Quantity: one a year. Purpose: to close an electrical circuit when a moving, earthed rod touches the fixed steel fairing that it passes through, in a wind tunnel mount.

Measure from the centre of the opening in the fairing's top plate. The rod is 25 mm in diameter and nearly upright. As the model pitches, its centre moves 9 mm fore and aft of that point, and air load can push it a further 13 mm sideways. None of this may give a signal. The opening is a slot with round ends, 86 mm long fore and aft and 66 mm wide. The plate is an oval, 320 × 180 mm, centred 5 mm further aft. An insulating layer, 2 mm thick, lies between plate and contact and is cut to your outline. One 3 mm wire comes up through it, 37 mm to the left. For this wire the plate has a notch, 9 mm long fore and aft, which is open to the slot and reaches 42.5 mm to the left. The wind blows at 60 m/s.

The contact has to follow the edge of the plate's slot, so it is a slotted frame and not a round ring. Its opening is 84 × 64 mm, 1 mm inside the plate's edge all round, and more at the wire's notch, so the rod meets brass before steel.

The insulator must not share this opening. If it is cut flush with the brass and glued a few tenths of a millimetre out of place, it stands proud on one side, and the rod rests on it without giving a signal. Its opening is therefore 86 × 66 mm, flush with the plate's slot; its outside stays as the contact's. The brass then reaches 1 mm further in than the insulator all round, which covers those few tenths. The insulator's band is still 8 mm wide, from 33 to 41 mm on the left, so the wire at 37 mm comes up through its middle. The program below serves for both: as it stands it builds the contact, with the 84 × 64 mm opening, and with `wire_hole` true and `thick` at 2 it builds the insulator, with the larger opening and the wire's hole.

Sideways there is 32 − 12.5 = 19.5 mm to the rod, and 13 mm of give leaves 6.5 mm. Fore and aft, 42 − 12.5 − 9 = 20.5 mm remains at the ends of the swing.

The band is 9 mm wide, which makes the outside 102 × 82 mm. On the left it spans 32 to 41 mm from the centre. The wire at 37 mm therefore comes up under solid metal and is soldered from below, with no tab or hole in the contact.

Brass C260 solders well and keeps a clean surface. At 1 mm it is stiff enough when glued flat to the insulator, and it barely stands up into the wind. The outline is laser cut from sheet.

CAD program (build123d, mm):

```python
"""Rear fouling ring."""

from build123d import *

ROD_SLOT = (84, 64)
FOULING_W = 9
FOULING_T = 1
REAR_WIRE_X = -37
WIRE_HOLE = 3.5


def rod_slot(y, grow=0):
    """The way in which the rod swings; it is cut from the sketch that is open."""
    with Locations((0, y)):
        SlotOverall(ROD_SLOT[0] + grow, ROD_SLOT[1] + grow, rotation=90, mode=Mode.SUBTRACT)


thick = FOULING_T
wire_hole = False

with BuildPart() as strip:
    with BuildSketch():
        SlotOverall(ROD_SLOT[0] + 2 * FOULING_W, ROD_SLOT[1] + 2 * FOULING_W, rotation=90)
        rod_slot(0, 2 if wire_hole else 0)  # the insulator, which has the wire's hole, stays 1 behind the brass
        if wire_hole:
            with Locations((REAR_WIRE_X, 0)):
                Circle(WIRE_HOLE / 2, mode=Mode.SUBTRACT)
    extrude(amount=thick)

result = strip.part
```
